The main shaft of a small helicopter turns at 850 rpm. All heights are from its foot.

Two bearings of 20 mm bore sit at 0 to 7 and 173 to 180 mm. At the foot an M16 × 1.5 plug, 12 mm long, takes the lift. A sleeve and pulley are pinned by a 5 mm fitted bolt at 60 mm. A 20 mm spherical bearing slides between 209 and 235 mm. The rotor hub grips from 249 to 288 mm and is driven by jaws 14 mm apart from there to the top, at 296 mm, where an M8 screw enters 11 mm.

Torque peaks at 45 N m. The rotor bends the shaft with 112 N m, reversed every turn, constant down to the upper bearing and falling to nothing at the lower. The shaft must draw out upward for service. Weight matters. Build rate: 120 a year.

Reversed bending and a sliding bearing on the same surface call for hard, rust-free steel. I turn and bore the mast from 420 stainless, then harden and grind it.

Up to 194 mm it is ground to 19.99 mm, to slip through both bearings; above that to 19.97 mm, for the sliding ball and the hub. No part of it is larger than the bearings' bores, so it draws out upward.

A 14.5 mm bore, the core size of the M16 thread, saves about 0.2 kg. It stops at 160 mm, short of the upper bearing. There 101 N m on the hollow section gives 178 MPa; the solid shank above sees 143 MPa.

The only cross hole lies at 60 mm, where about a third of the bending is left. The hub is driven by two flats, 14 mm across and 8 mm long, at the very top, so the highly bent length has no hole across it.

The part in CadQuery (millimetres):

```python
"""Mast. Its foot is z = 0. MAST_TOP, MAST_STEP and PULLEY_BOLT_Z are heights in the helicopter, where the foot lies at LOWER_Z."""

import cadquery as cq

SIDES = (-1, 1)  # the two flats, toward -x and +x
LEAD = 0.4  # lead-in chamfer
MAST_D = 20
LOWER_Z = 348
MAST_TOP, MAST_STEP, PULLEY_BOLT_Z, MAST_FLATS = 644, 542, 408, (14, 8)  # where the bearings' seat ends; the pulley's cross bolt; the flats that drive the hub: across and long
MAST_BORE = (14.5, 160)
MAST_PLUG = (16, 1.5, 12)
CROSS_BOLT = (5, 30)

MAST_L, MAST_TAP, MAST_SEAT, MAST_GROUND = MAST_TOP - LOWER_Z, 16, MAST_STEP - LOWER_Z, (MAST_D - 0.01, MAST_D - 0.03)
MAST = [
    (MAST_BORE[0] / 2, 0),
    (MAST_GROUND[0] / 2 - LEAD, 0),
    (MAST_GROUND[0] / 2, LEAD),
    (MAST_GROUND[0] / 2, MAST_SEAT),
    (MAST_GROUND[1] / 2, MAST_SEAT),
    (MAST_GROUND[1] / 2, MAST_L - 1),
    (MAST_GROUND[1] / 2 - 1, MAST_L),
    (0, MAST_L),
    (0, MAST_BORE[1] + 0.3 * MAST_BORE[0]),
    (MAST_BORE[0] / 2, MAST_BORE[1]),
]


def make_mast():
    mast = (
        cq.Workplane("XZ")
        .polyline(MAST)
        .close()
        .revolve(360, (0, 0, 0), (0, 1, 0))
        .faces("<Z")
        .workplane()
        .hole(MAST_PLUG[0], MAST_TAP)
        .faces(">Z")
        .workplane()
        .hole(8, MAST_TAP)
    )
    cross_bolt = (
        cq.Workplane("XZ", origin=(0, 0, PULLEY_BOLT_Z - LOWER_Z))
        .circle(CROSS_BOLT[0] / 2)
        .extrude(MAST_D, both=True)
    )
    flats = (
        cq.Workplane("XY", origin=(0, 0, MAST_L - MAST_FLATS[1]))
        .pushPoints([(side * (MAST_FLATS[0] / 2 + MAST_D) / 2, 0) for side in SIDES])
        .rect(MAST_D - MAST_FLATS[0] / 2, 2 * MAST_D)
        .extrude(MAST_FLATS[1])
    )
    return mast.cut(cross_bolt).cut(flats)


result = make_mast()
```
